In a transformer, a steel channel clamps the lower part of the core through an insulating board. Glass bands, 30 mm wide and 1 mm thick, pass between the two. This part fills the space between neighbouring bands. Heights are from the board's lower edge.

- The gap from board to clamp is 6 mm, and must be filled solid.
- The bands stand at 130 mm centres, which leaves 100 mm between them. They are wound after this part is in place, and must not touch it.
- The board is 115 mm high and needs backing over its full height. The clamp's flat web, 8 mm thick, ends at 95 mm.
- Four studs squeeze the clamp with 20 kN in all. The core is also stacked lying on these parts, so they must not shift.
- Nothing may cut into the board.
- Indoors, dry. We need 2,400 a year.

This is a 6 mm spacer that has to stay flat on both faces, so I cut it from S235 plate by laser and weld it to the clamp before painting.

At 90 mm wide it leaves 5 mm to the band on each side. A fillet weld along those edges would use up that space. Two 20 mm holes take plug welds instead, which are dressed flush so that the board still lies flat. They are 40 mm apart, so the plate can't turn, and 50 mm up, well within the clamp's web.

The height of 115 matches the board, and the top 20 mm stands above the clamp to back the board's upper edge. Corners of 5 mm radius keep sharp points off the insulation.

Pressure is low. If the studs' whole 20 kN came on one plate, its 7,900 mm² on the clamp would see 2.5 MPa.

CAD program (build123d, mm):

```python
"""Filler plate. Packs the lower clamp out to the liner, between two yoke bands."""

from build123d import *

TIE_T = 6
PLATE_R = 5  # corners of the plates that lie on the core's insulation
FILLER_L, FILLER_H = 90, 115  # one between each two yoke bands
FILLER_PLUGS, FILLER_PLUG_PITCH, FILLER_PLUG_Z = 2, 40, 50
PLUG_HOLE = 20

with BuildPart() as plate:
    with BuildSketch(Plane.XZ):
        RectangleRounded(FILLER_L, FILLER_H, PLATE_R, align=(Align.CENTER, Align.MIN))
        with Locations((0, FILLER_PLUG_Z)), GridLocations(FILLER_PLUG_PITCH, 0, FILLER_PLUGS, 1):
            Circle(PLUG_HOLE / 2, mode=Mode.SUBTRACT)
    extrude(amount=TIE_T / 2, both=True)

result = plate.part
```
